The head of a service robot lifts off its column, and this ring hides the joint. It stays on the head and holds the upper ends of two column panels.

Measure down from the head's lower rim, which is 3 mm thick with an outside radius of 198. The panels have the same outside radius, and their visible skin ends 17.7 mm down, on a shoulder that rises inward by 1 in 4. Tongues behind it, outside radius 193.4, rise to 8 mm below the rim and carry foam tape 2.5 mm thick on the outside. The panels' height can vary by 1.5 mm with moulding and warmth. Four metal tabs of radius 194.4 stand up inside the head, and the ring has to pass over them whenever the head comes off. No load beyond a hand steadying the panels. 1,500 a year; the visible face must match the panels' line.

The ring has to slip down over taped tongues blind, with the head's weight in the fitter's hands. It is a plain hoop 15 mm high, cemented under the head's rim. It covers the tongues by 7 mm and stops 2.7 mm above the panels' skin at the visible face, and 2.25 mm at its own inner edge, which leaves room for their scatter.

Inside, the radius is 194.9 at the top and 195.2 lower down, so the tape is squeezed to well under 2 mm and the metal tabs still pass, with 0.3 mm at their corners. The last 2 mm open to radius 196.2. The tape stands out to 195.9, so it is led in and not peeled off.

ABS matches the usual shell material and cements well. The wall is 2.9 mm, and both faces lean slightly for draft. The ring is gated at two places on its lower edge, which stands free, so the stubs spoil neither the glued joint nor the visible face.

CAD program (FreeCAD, mm):

```python
"""Upper band. Is cemented under the head and slides over the panels' tongues; it lifts away with the head, and frees both panels.

Heights count up from the floor; the head's lower rim lies at z = 1050."""

import FreeCAD as App
import Part
from FreeCAD import Vector

UPPER_BAND_Z = 1035
HEAD_Z = 1050
COLUMN_R = 198
BAND_R = 194.7


def profile(points):
    """The face of a turned piece, in (radius, height)."""
    corners = [Vector(r, 0, z) for r, z in points]
    return Part.Face(Part.makePolygon([*corners, corners[0]]))


band = profile([(COLUMN_R + 0.1, UPPER_BAND_Z), (COLUMN_R - 0.2, HEAD_Z), (BAND_R + 0.2, HEAD_Z), (BAND_R + 0.5, UPPER_BAND_Z + 2), (BAND_R + 1.5, UPPER_BAND_Z)]).revolve(Vector(0, 0, 0), Vector(0, 0, 1), 360)

result = band
Part.show(result)
```
